People will stand on the cover over a tow tractor's battery, so it has to bear 100 kg anywhere and still lift out by hand without tools. It drops into a deck opening of 296 × 280 mm with 3 mm corners and rests on a rubber-faced ledge 3.5 mm below the deck's surface, whose inner opening is 280 × 264 mm. Two recessed pull handles go into it, each with a flange of 107 × 63 mm that lies 1.5 mm thick on the cover, a dish of 87 × 47 mm and M3 button-head screws 48 mm and 25 mm from its middle; battery parts begin 8 mm below the ledge near the middle of the long sides. The tractor works indoors, and 150 covers are made a year.

A flat plate that lies in place by its weight needs no hinge and no lock. I cut it by laser from S235, tumble it to break the edges and paint it white.

At 294 × 278 mm it has 1 mm of gap all round and rests 7 mm deep on the ledge. With 3 mm of thickness the plate lies 0.5 mm below the deck. The handles' flanges stand 1 mm above the deck and their screws' rounded heads, 1.65 mm high, 2.65 mm, which is still too low to trip on.

The handles sit 71 mm either side of the middle, which makes the lift even. Their cut-outs, 88 × 48 mm, weaken the plate most. With 1000 N at the edge of one, the 264 mm span bends with 57.6 N m. The 206 mm of plate left there has 206 × 3²/6 = 309 mm³, so the stress is 186 MPa against a yield of 235.

The bare plate weighs about 1.7 kg. Eight 3.4 mm holes take the handles' screws.

The part in FreeCAD (millimetres):

```python
"""Hatch."""

import FreeCAD as App
import Part
from FreeCAD import Vector

CLEAR = {3: 3.4, 4: 4.5, 5: 5.5, 6: 6.6, 8: 9, 10: 11, 12: 13.5}


def grid(xs, ys):
    return [(x, y) for x in xs for y in ys]


def both(v):
    return -v, v


HATCH_SIZE = (296, 280)
HATCH_T = 3
HATCH_GAP = 1
HATCH_R = 3
HANDLE_Y = 71
HANDLE_WELL = (84, 44)
HANDLE_SCREWS = grid(both(48), both(25))


def rounded_box(width, depth, height, r, x=0, y=0, z=0):
    box = Part.makeBox(width, depth, height, Vector(x - width / 2, y - depth / 2, z))
    upright = [e for e in box.Edges if e.BoundBox.ZLength > height / 2]
    return box.makeFillet(r, upright)


def holes(places, d):
    return [Part.makeCylinder(d / 2, HATCH_T + 2, Vector(x, y, -1)) for x, y in places]


width, depth = (v - 2 * HATCH_GAP for v in HATCH_SIZE)
hatch = rounded_box(width, depth, HATCH_T, HATCH_R)
wells = [
    rounded_box(HANDLE_WELL[0] + 4, HANDLE_WELL[1] + 4, HATCH_T + 2, 6, x, y, -1)
    for x, y in grid([0], both(HANDLE_Y))
]
screws = holes([(x, y + v) for x, y in HANDLE_SCREWS for v in both(HANDLE_Y)], CLEAR[3])
hatch = hatch.cut(wells + screws)

result = hatch
Part.show(result)
```
